Between a robot's tool adapter and its welding torch we need a hollow mount. Datum: the adapter's face, on the tool axis.

The adapter has a 66 mm spigot, 3 mm high, six M5 threads on a 78 mm circle, and a 4 mm pin on that circle midway between two of them. The torch's insulating bush seats 140 mm ahead, with a 20 mm spigot 33 mm long, and is held by four M3 screws and a 4 mm pin on a 31 mm circle. Seen from the torch, this pin sits 60° counter-clockwise from the adapter's, with a screw 30° to either side of it and the other two opposite these.

The cable's rotary connector lies inside: 36 mm across up to 16 mm ahead, then tapering to 30 mm, which ends at 38. For tightening its joint the mount must slide back 60 mm over it. A blow at the contact tip, 294 mm ahead, can reach 215 N. Metal dust collects inside and must be blown out. Spare mounts must fit without setting up. 3,000 a year.

Sliding back over the connector shapes the inside. Shifted 60 mm, the connector's 36 mm part reaches to 76 mm and its 30 mm part to 98 mm, so the bore is 56 mm up to 70 mm and 38 mm up to 112 mm. Only then does it close to 20 mm for the bush.

It is all round, so I turn it from 6061 and bore it from both ends. The outside tapers from 92 mm at the foot to 44 mm at the nose. The M5 heads sit 22 mm up, and their 16 mm counterbores run out through the side as flutes, so a long key gets in. They leave 3 mm of wall to the bore.

At 112 mm, where the nose is 51 mm outside and 38 mm inside, the blow gives 215 × 0.182 = 39 N·m, or about 4 MPa. Pins in reamed holes at both ends let a spare repeat the torch's position. An M6 plug in the side opens the hollow for the air gun.

The part in build123d (millimetres):

```python
"""Torch mount.

The part stands on the adapter's face, with z ahead. The joints at its two ends are first placed from a point 102 mm behind that face, with x ahead; the plug in its side is placed on the part itself.
"""

import math
from typing import NamedTuple
from build123d import *

X, Y, Z = Vector(1, 0, 0), Vector(0, 1, 0), Vector(0, 0, 1)


class Bolts(NamedTuple):
    """A screwed joint. The points lie on the tapped face, and way leads from there to the heads."""

    points: list
    way: Vector
    size: int
    length: float
    grip: float
    sink: float = 0  # depth of the counterbore


class Dowels(NamedTuple):
    """A pinned joint. The points lie on the joint's face, and half of each pin on either side of it."""

    points: list
    size: int = 4
    length: float = 10


def facing(at, way, x=None):
    """The plane at a point that looks along way."""
    return Plane(Vector(at), x_dir=Vector(x) if x is not None else Y if abs(way.X) > 0.9 else X, z_dir=way)


def polar(radius, angle):
    return radius * math.cos(math.radians(angle)), radius * math.sin(math.radians(angle))


def circle_of(at, way, diameter, count, first=0.0, step=None):
    return [facing(at, way).from_local_coords(polar(diameter / 2, first + k * (step or 360 / count))) for k in range(count)]


PITCH = {3: 0.5, 4: 0.7, 5: 0.8, 6: 1, 8: 1.25, 10: 1.5, 12: 1, 16: 2}  # ISO 261; M12 has a fine pitch here
CLEARANCE = {3: 3.4, 4: 4.5, 5: 5.5, 6: 6.6, 8: 9, 10: 11, 16: 18}  # ISO 273
COUNTERBORE = {3: 6.5, 4: 8, 5: 9.5, 6: 11, 8: 14.5, 10: 18}
LEAD_IN = 0.5
MOUNT_AT = facing((102, 0, 0), X)
NOSE_AT = facing((242, 0, 0), X)
MOUNT = [(66, 0), (92, 0), (92, 29), (82, 34), (80, 76), (56, 92), (52, 108), (44, 140), (20, 140), (20, 112), (38, 112), (38, 70), (56, 70), (56, 9), (66, 9)]
MOUNT_BOLTS = Bolts(circle_of(MOUNT_AT.origin, X, 78, 6), X, 5, 30, 22, 70)
MOUNT_FLUTE = 16
MOUNT_DOWEL = Dowels(circle_of(MOUNT_AT.origin, X, 78, 1, 30))
MOUNT_PLUG, MOUNT_PLUG_HOLE = Bolts([Vector(*polar(41, 150), 62)], Vector(polar(1, 150)), 6, 6, 0), 14  # dust is blown out through it
BUSH_DOWEL = Dowels(circle_of(NOSE_AT.origin, X, 31, 1, 90))
NECK_BOLTS = Bolts(circle_of(NOSE_AT.origin, X, 31, 2, 60) + circle_of(NOSE_AT.origin, X, 31, 2, 120), X, 3, 20, 14, 5)


def outline(corners):
    """The face inside corners, each rounded to its radius."""
    points, spans = [Vector(c[0], c[1]) for c in corners], []
    for k, (corner, p) in enumerate(zip(corners, points)):
        radius = corner[2] if len(corner) > 2 else 0
        back, on = (points[k - 1] - p).normalized(), (points[(k + 1) % len(points)] - p).normalized()
        half = math.acos(max(-1, back.dot(on))) / 2
        run = radius / math.tan(half)
        spans.append((p + back * run, p + (back + on).normalized() * (radius / math.sin(half) - radius), p + on * run) if radius else (p,))
    edges = []
    for span, following in zip(spans, spans[1:] + spans[:1]):
        if len(span) == 3:
            edges.append(Edge.make_three_point_arc(*span))
        if (following[0] - span[-1]).length > 1e-5:
            edges.append(Edge.make_line(span[-1], following[0]))
    return Face(Wire(edges))


def broken(profile, size=LEAD_IN):
    """A turned profile as (radius, z), with those square outer corners chamfered that aren't rounded."""
    points, result = [Vector(d / 2, z) for d, z, *_ in profile], []
    for k, p in enumerate(points):
        back, on = points[k - 1] - p, points[(k + 1) % len(points)] - p
        cut = min(size, back.length / 2.5, on.length / 2.5)
        if size and p.X and not any(profile[k][2:]) and on.normalized().cross(back.normalized()).Z > 0.95:
            result += [tuple(p + side.normalized() * cut)[:2] for side in (back, on)]
        else:
            result.append((p.X, p.Y, *profile[k][2:]))
    return result


def revolved(profile, plane=Plane.XY, edge=0):
    corners = broken(profile, edge) if edge else [(d / 2, *rest) for d, *rest in profile]
    return plane * Solid.revolve(Plane.XZ * outline(corners), 360, Axis.Z)


def turn(profile, plane=Plane.XY, edge=LEAD_IN, mode=Mode.ADD):
    add(revolved(profile, plane, edge), mode=mode)


def bosses(points, way, diameter, length, mode=Mode.ADD):
    add([Solid.make_cylinder(diameter / 2, length, facing(p, way)) for p in points], mode=mode)


def sink(points, way, profile):
    """Holes of one profile (diameter, height over the point)."""
    tool = revolved([(0, profile[0][1]), *[p for p in profile if p[0]], (0, profile[-1][1])])
    add([facing(p, way) * tool for p in points], mode=Mode.SUBTRACT)


def tap_depths(bolts):
    """Depth of the thread, and of the core hole under it."""
    thread = bolts.length - bolts.grip + 2.5 * PITCH[bolts.size]
    return thread, thread + 2 * PITCH[bolts.size]


def tap_drill(size):
    return round(size - PITCH[size] + 0.01, 1)


def tapped(*joints):
    for bolts in joints:
        (thread, deep), core = tap_depths(bolts), tap_drill(bolts.size)
        sink(bolts.points, bolts.way, [(bolts.size, 0), (bolts.size, -thread), (core, -thread), (core, -deep), (0, -deep - 0.18 * core)])


def ported(plugs, depth):
    """Tapped holes for screw plugs, drilled on into the hollow."""
    core = tap_drill(plugs.size)
    tapped(plugs)
    sink(plugs.points, plugs.way, [(core, 0), (core, -depth), (0, -depth - 0.18 * core)])


def drilled(*joints):
    """Clearance holes from the tapped face up to the heads, with their counterbores."""
    for bolts in joints:
        hole, top = CLEARANCE[bolts.size], bolts.grip
        sink(bolts.points, bolts.way, [(hole, 0), (hole, top)] + [(COUNTERBORE[bolts.size], z) for z in (top, top + bolts.sink) if bolts.sink])


def reamed(pins, way, depth=None):
    """Dowel holes in a face that looks along way."""
    size, depth = pins.size, depth or pins.length / 2
    sink(pins.points, way, [(size, 0), (size, -depth), (size - 0.2, -depth), (size - 0.2, -depth - 1), (0, -depth - 1 - 0.18 * (size - 0.2))])


def seen_from(plane, joint):
    """A screwed or pinned joint in the coordinates of a piece that stands on that plane."""
    joint = joint._replace(points=[plane.to_local_coords(p) for p in joint.points])
    return joint._replace(way=plane.to_local_coords(plane.origin + joint.way)) if isinstance(joint, Bolts) else joint


bolts = seen_from(MOUNT_AT, MOUNT_BOLTS)
with BuildPart() as mount:
    turn(MOUNT)
    drilled(bolts)
    bosses([p + Z * bolts.grip for p in bolts.points], Z, MOUNT_FLUTE, bolts.sink, Mode.SUBTRACT)
    tapped(seen_from(MOUNT_AT, NECK_BOLTS))
    ported(MOUNT_PLUG, MOUNT_PLUG_HOLE)
    reamed(seen_from(MOUNT_AT, MOUNT_DOWEL), -Z)
    reamed(seen_from(MOUNT_AT, BUSH_DOWEL), Z)

result = mount.part
```
